The last bone of a robot finger carries a soft pad on its palm side and serves as the hard nail behind it. From its hinge as origin, x points to the tip at 25.4 mm and z to the back. It turns 90° on a 2 mm pin in a fork with a 9.2 mm gap, whose cheeks stop it at both ends. A 0.7 mm pull cable comes from (-12, -7.3) at up to 66 N, must bend the tip with a lever of about 9 mm, and ends here, where it can be tightened and retied. A doubled coupling cable, 175 N in all, reaches the back of the hinge 1.5 mm to one side, needs a drum of 3.3 mm radius and also ends here. The pad takes 12 N and must not peel off. Width is limited to 17 mm. The yearly need is 800, for indoor use.

Two cables end in this small piece, so their paths come first. The pull cable wraps a grooved sector of 3.5 mm radius centred at (1.8, -5.6), which gives the 9 mm lever. It then rises through the nail at x = 8.2 to a screw at x = 12.3, reached from the back for tightening.

The coupling cable runs over its own drum beside that groove and is tied round a 2 × 10 mm pin across the nail. The pin lies in a blind hole, and a hollow in the nail takes the knot.

An 8.6 mm tongue fits the fork with 0.3 mm of play each side. Under the nail stands a rib 6 mm wide, undercut by 0.7 mm on both flanks, so that the pad is keyed as well as bonded. The link is printed solid in PLA, lying on its nail. Its hinge hole is reamed to 2.1 mm to run, and the tie pin's to 1.99 mm to grip.

The model, in CadQuery:

```python
"""Distal link."""

import math
import cadquery as cq

PIN_TIGHT = 1.99
PIN_FREE = 2.1
LEAD_IN, SPOT_D = 0.3, 3.2  # each pin enters by a chamfer, and the ram stops on the spot face round it
PILOT = 1.6
CABLE_SLOT = 1.4
COUPLING_SLOT = 1.6  # the doubled coupling cable runs on equal drums close beside the pull cable
COUPLING_Y = (CABLE_SLOT + COUPLING_SLOT) / 2


class FINGER:
    tongue, hub, drum, half = 8.6, 3.7, 3.3, 7.4
    backs = (6, 4.7, 3.4)
    tip, depth = 25.4, 9.7
    sector, sector_r = (1.8, -5.6), 3.5
    nail = -1.3
    side = -1  # the side that the pins enter from


SHORT_PIN = 10
KNOT_REACH = SHORT_PIN / 2 + 0.3  # the pin in a tip sits in a blind hole
COLLAR = 1.5
BARB = 0.7


def outline(points):
    """A polygon; a third number rounds that corner."""
    sketch = cq.Sketch().polygon([p[:2] for p in [*points, points[0]]])
    for p in points:
        if len(p) == 3:
            corner = cq.selectors.NearestToPointSelector((p[0], p[1], 0))
            sketch = sketch.reset().vertices(corner).fillet(p[2])
    return sketch.reset()


def across(points, width, y=0):
    """A side profile (x, z), extruded evenly to both sides."""
    return cq.Workplane("XZ", origin=(0, y + width / 2, 0)).placeSketch(outline(points)).extrude(width)


def upright(points, z0, z1):
    """A plan (x, y), extruded from z0 to z1."""
    return cq.Workplane("XY", origin=(0, 0, z0)).placeSketch(outline(points)).extrude(z1 - z0)


def lengthwise(points, x0, x1):
    """A section (y, z), extruded from x0 to x1."""
    return cq.Workplane("YZ", origin=(x0, 0, 0)).placeSketch(outline(points)).extrude(x1 - x0)


def corners(u, v, *radius):
    return [(u[0], v[0], *radius), (u[1], v[0], *radius), (u[1], v[1], *radius), (u[0], v[1], *radius)]


def post(xy, d, z0, z1):
    """A round boss or hole along z."""
    return cq.Workplane("XY", origin=(*xy, z0)).circle(d / 2).extrude(z1 - z0)


def hub(xz, d, width):
    """A round boss or pocket across a link."""
    return cq.Workplane("XZ", origin=(xz[0], width / 2, xz[1])).circle(d / 2).extrude(width)


def cross_hole(xz, d, y, reach=15):
    """Pin hole across a link: place, diameter, and the y at which the pin enters. It reaches that far past the middle."""
    out = math.copysign(1, y)
    r = d / 2
    profile = [(0, -out * reach), (r, -out * reach), (r, y - out * LEAD_IN), (r + LEAD_IN, y)]
    if d == PIN_TIGHT:
        profile += [(SPOT_D / 2, y), (SPOT_D / 2, y + out * 6), (0, y + out * 6)]
    else:
        profile += [(0, y)]
    return cq.Workplane("XY", origin=(xz[0], 0, xz[1])).polyline(profile).close().revolve(360, (0, 0), (0, 1))


def digit_section(half, back, crease, crown, depth):
    """Across a link: an arched back, a crease along each side and a half-round palm side."""
    return (
        cq.Sketch()
        .segment((half, half - depth), (half, crease))
        .segment((crown * half, back))
        .segment((-crown * half, back))
        .segment((-half, crease))
        .segment((-half, half - depth))
        .arc((0, -depth), (half, half - depth))
        .assemble(tag="section")
        .vertices(">Y", tag="section")
        .fillet(0.45 * half)
        .reset()
    )


def half_round(half, depth, x0, x1, top):
    """A bar with a link's half-round palm side."""
    return lengthwise([(half, top), (-half, top), (-half, -depth, half - 0.3), (half, -depth, half - 0.3)], x0, x1)


def knot_pin(d):
    """Both ends of the coupling cable are drawn taut on the straight digit and tied round this pin across the nail."""
    return d.hub + 2.5, d.backs[1] - 3.2


def tip_shoulder(d):
    """Where the cheeks of the middle link stop the tip when it is straight."""
    return 0.7 * d.hub


def pad_start(d):
    return d.hub + 0.5 + COLLAR


def nail_bed(d):
    """Side profile of all that lies on the pad's side of the nail."""
    return [(pad_start(d), -20), (pad_start(d), d.nail), (0.72 * d.tip, d.nail, 14), (d.tip + 1, 2.2), (d.tip + 1, -20)]


def tip_rib(d):
    """The bone of a fingertip, undercut at its foot and behind the collar for the pad's lips."""
    half = d.half - 4.4
    side = [(half - BARB, d.nail + 1), (half - BARB, d.nail - 1.4), (half, d.nail - 1.8), (half, 2.1 - d.depth, half - 1.5)]
    rib = across([(pad_start(d) - 0.5, d.nail + 0.5), (pad_start(d) - 0.5, 3.6 - d.depth), (pad_start(d) + 2, 3.6 - d.depth), (pad_start(d) + 2, 2.2 - d.depth),
                  (0.45 * d.tip, 2.2 - d.depth, 3), (0.72 * d.tip, d.nail + 0.5)], 20)
    rib = rib.intersect(lengthwise([*side, *[(-y, *rest) for y, *rest in side[::-1]]], 0, d.tip))
    # The pull cable's way through the pad
    return rib.union(across(corners((pad_start(d) - 0.5, tip_way(d) + 0.8), (-d.depth - 1, d.nail)), CABLE_SLOT))


def tip_screw(d):
    """Seat of the screw that the pull cable is tied round and clamped under."""
    return d.hub + 8.6, d.backs[1] - 3


def tip_way(d):
    """Where the pull cable comes up through the nail."""
    return d.hub + 4.5


d = FINGER

(sx, sz), way = d.sector, tip_way(d)
root, end = [digit_section(d.half, back, 0.3, 0.72, d.depth) for back in d.backs[1:]]
link = cq.Workplane("YZ").placeSketch(root, end.moved(cq.Location((0, 0, d.tip + 1)))).loft(ruled=True)
link = link.intersect(across([(d.hub + 0.5, -20), (d.hub + 0.5, 0.2 * d.hub), (tip_shoulder(d), 0.55 * d.hub), (tip_shoulder(d), 10), (40, 10), (40, -20)], 30))
plan = (
    cq.Workplane("XY", origin=(0.52 * d.tip, 0, -20))
    .ellipse(0.48 * d.tip, d.half + 0.4)
    .extrude(30)
    .moveTo(-10, 0)
    .rect(20, 30)
    .extrude(30)
)
link = link.intersect(plan).cut(across(nail_bed(d), 30)).union(tip_rib(d))

tongue = (
    hub((0, 0), 2 * d.hub, d.tongue)
    .union(hub(d.sector, 2 * (d.sector_r + 0.7), d.tongue))
    .union(across([(sx - d.sector_r - 0.6, sz), (d.hub + 1, sz), (d.hub + 1, d.backs[1] - 1), (0, d.hub - 0.1)], d.tongue))
    .cut(across(corners((d.hub + 1, 20), (-20, 0)), 30))
)
link = link.union(tongue).intersect(half_round(d.half + 0.1, d.depth, -10, 40, 10))

# Grooves of the pull cable and of the coupling cable
link = link.cut(across([(-6, sz), (-6, -20), (way + 0.8, -20), (way + 0.8, 8), (way - 0.8, 8), (way - 0.8, d.nail), (sx + 0.8 * d.sector_r, sz)], CABLE_SLOT))
link = link.union(hub(d.sector, 2 * d.sector_r, CABLE_SLOT))
(px, pz), (x, z) = knot_pin(d), tip_screw(d)
link = link.cut(across([(-6, -14), (1.6, -14), (-1, 0), (0, pz - 1.9), (px + 1.9, pz - 1.9, 1.8), (px + 1.9, 8), (-6, 8)], COUPLING_SLOT, COUPLING_Y))
link = link.cut(across(corners((px, way), (pz - 1.9, 8)), CABLE_SLOT))
link = link.union(hub((0, 0), 2 * d.drum, d.tongue))

# Lead-in on both flanks of the tongue
for side in (-1, 1):
    link = link.cut(upright([(-d.hub + 1.5, side * (d.tongue / 2 + 0.25)), (-d.hub - 0.5, side * (d.tongue / 2 - 0.75)), (-d.hub - 0.5, side * (d.tongue / 2 + 0.25))], -14, 8))

# Hollow for the coupling cable's knot, and the seat of the pull cable's screw
link = link.cut(upright(corners((0, px + 0.9), (-2.8, 2.8), 1), max(pz + 2, d.hub), 8))
link = link.cut(across(corners((way, x), (z, 8)), CABLE_SLOT))
link = link.cut(post((x, 0), 4.2, z, 8))
link = link.cut(post((x, 0), PILOT, z - 5.9, z))
link = link.cut(cross_hole((0, 0), PIN_FREE, d.side * d.tongue / 2))
link = link.cut(cross_hole((px, pz), PIN_TIGHT, d.side * SHORT_PIN / 2, KNOT_REACH))

result = link
```
